Rod of an air gripper: it joins the piston to three levers and lets a 4 mm hose through its middle. Datum: the shoulder inside the piston, rod fully forward; heights in mm, positive forward. The rod retracts 6.3; at full pressure the bumpers give up to 0.4 more at either end.
- Piston: thread M9 × 0.75 from −8.3 to 0, 12 bore from 0 to +4.8.
- Rear seal for an 8 tail, centre −17.5. The recess for the robot's spigot starts at −25.8 and is 2.5 deep.
- Bearing and seal for a 12 rod, +5.2 to +11.7, then a 17.6 recess to +13.5.
- Levers: three round tips, 3.97 diameter, 5 thick, centred at +22.85 and 7.0 to 7.6 from the axis. They swing on pivots 16 from the axis, and must follow without noticeable play.
- Room ahead: 20 diameter up to +27.7.
- Front plate: 9 hole from +30.0 to +41.7; chips must stay out.
- Load: 308 N forward, 264 N back.
- The piston is screwed on from the rear.
- 500 yearly.

Because the middle must stay open, the levers can't meet at a central pin. I give the rod a 17 mm collar with a 4 mm groove all round, so it works at any angle of the rod. Its cheeks are 2 mm thick and reach 0.5 mm past the outermost lever contact, or 0.4 mm with a bumper squeezed flat.

The rod is 420 stainless, turned from bar and drilled 5.2 mm. The collar is hardened, since the lever tips rub on it, and the groove and the sealing diameters are ground.

The smallest loaded section is the thread's undercut, 7.9 mm outside: 264 / 27.8 mm² = 9.5 MPa on the return stroke. The front cheek is stressed more, in bending: each lever holds it with 88 N, 2.75 mm out from the groove's root. Counted on the tip's 5 mm width alone, that is 88 × 2.75 / (5 × 2² / 6) = 73 MPa. Even soft 420 yields only at about 345 MPa, so both hold. The tail ends at −19.3, so when retracted it stays 0.2 mm off the recess for the robot's spigot. With the bumper squeezed flat it reaches 0.2 mm into the recess, and would strike a spigot that fills it. I don't shorten the tail, because its full diameter starts at −18.6, and with the front bumper squeezed flat at −18.2, only 0.7 mm behind the seal's centre. Instead I ask the designer of the robot's spigot to make it no longer than 2 mm, which leaves 0.3 mm.

An 8.5 mm snout runs in the front plate's hole. It ends at +37.7, so it is still 1.4 mm inside when the rod is back, and 1 mm when the bumper is squeezed flat. A snout 1 mm shorter would then be only flush with the hole's rear edge; the gap round it would grow from 0.25 to 0.4 mm and let coarser chips in. The gap of 0.25 mm keeps out all but fine chips. A hexagon in its end takes a 5 mm key, to hold the rod while the piston is screwed on.

CAD program (FreeCAD, mm):

```python
"""Piston rod. Hollow piston rod; the groove in its collar works all three levers.

Heights (_Z) count forward from the gripper's rear face, with the rod fully forward; the brief's datum, the shoulder, is at 28.3.
"""

import math

import FreeCAD as App
import Part
from FreeCAD import Vector

EDGE = 0.3  # broken edges
LEAD = 0.5  # lead-in chamfers
PIVOT_R = 16
PIVOT_Z = 48
ROD_ARM = 9
JAW_ARM = 10
TIP_D = 4
SEAT_GAP = 0.15
JAW_STROKE = 7
STROKE = JAW_STROKE * ROD_ARM / JAW_ARM
ROOT_FILLET = 0.5
ROD_D, TAIL_D, ROD_BORE, ROD_PLAY = 12, 8, 5.2, 0.03
TAIL_Z, SHOULDER_Z = 9, 28.3  # the tail's end, and the shoulder inside the piston
ROD_THREAD = 9
UNDERCUT_D = 7.9
UNDERCUT_W = 1.3
COLLAR_D, CHEEK = 17, 2
SNOUT_D, SNOUT_Z = 8.5, 66  # keeps chips out of the lever room; stays in the front plate's hole even with the bumper squeezed flat
SOCKET_AF, SOCKET_L = 5.1, 5  # a 5 mm hexagon key holds the rod from the front
COLLAR_Z = PIVOT_Z + STROKE / 2
COLLAR_ROOT_D = 2 * (PIVOT_R - ROD_ARM - SEAT_GAP) - TIP_D
PISTON_REAR = 20


def half_section(*corners):
    """Half of a turned section, from (diameter, height) corners."""
    points = [Vector(d / 2, 0, z) for d, z in corners]
    return Part.Face(Part.makePolygon(points + points[:1]))


def rod_tail():
    """The rod's outside from the tail's end up to the collar."""
    tail, rod = TAIL_D - ROD_PLAY, ROD_D - ROD_PLAY
    return [(tail - 2 * EDGE, TAIL_Z), (tail, TAIL_Z + 0.7), (tail, PISTON_REAR), (ROD_THREAD, PISTON_REAR + LEAD),
            # thread relief
            (ROD_THREAD, SHOULDER_Z - UNDERCUT_W), (UNDERCUT_D, SHOULDER_Z - UNDERCUT_W), (UNDERCUT_D, SHOULDER_Z),
            (rod - 2 * EDGE, SHOULDER_Z), (rod, SHOULDER_Z + 0.7), (rod, COLLAR_Z - TIP_D / 2 - CHEEK),
            (COLLAR_D, COLLAR_Z - TIP_D / 2 - CHEEK)]


def rod_snout():
    """The rod's outside from the snout's end back to the collar."""
    return [(SNOUT_D - 2 * EDGE, SNOUT_Z), (SNOUT_D, SNOUT_Z - EDGE), (SNOUT_D, COLLAR_Z + TIP_D / 2 + CHEEK), (COLLAR_D, COLLAR_Z + TIP_D / 2 + CHEEK)]


section = half_section((ROD_BORE, TAIL_Z), *rod_tail(), *rod_snout()[::-1], (ROD_BORE, SNOUT_Z))
rod = section.revolve(Vector(0, 0, 0), Vector(0, 0, 1), 360)
roots = [e for e in rod.Edges
         if isinstance(e.Curve, Part.Circle)
         and abs(abs(e.CenterOfMass.z - COLLAR_Z) - TIP_D / 2 - CHEEK) < 0.001
         and e.Curve.Radius < COLLAR_D / 2 - 0.001]
rod = rod.makeFillet(ROOT_FILLET, roots)

# groove for the levers
groove_base = Vector(0, 0, COLLAR_Z - TIP_D / 2)
groove = Part.makeCylinder(COLLAR_D, TIP_D, groove_base).cut(Part.makeCylinder(COLLAR_ROOT_D / 2, TIP_D, groove_base))
groove_roots = [e for e in groove.Edges
                if isinstance(e.Curve, Part.Circle) and abs(e.Curve.Radius - COLLAR_ROOT_D / 2) < 0.001]
rod = rod.cut(groove.makeFillet(ROOT_FILLET, groove_roots))

# hexagon socket
socket_r = SOCKET_AF / 2 / math.cos(math.radians(30))
hexagon = [Vector(socket_r * math.cos(math.radians(60 * i)), socket_r * math.sin(math.radians(60 * i)), SNOUT_Z)
           for i in range(6)]
socket = Part.Face(Part.makePolygon(hexagon + hexagon[:1])).extrude(Vector(0, 0, -SOCKET_L))
rod = rod.cut(socket)

result = rod
Part.show(result)
```
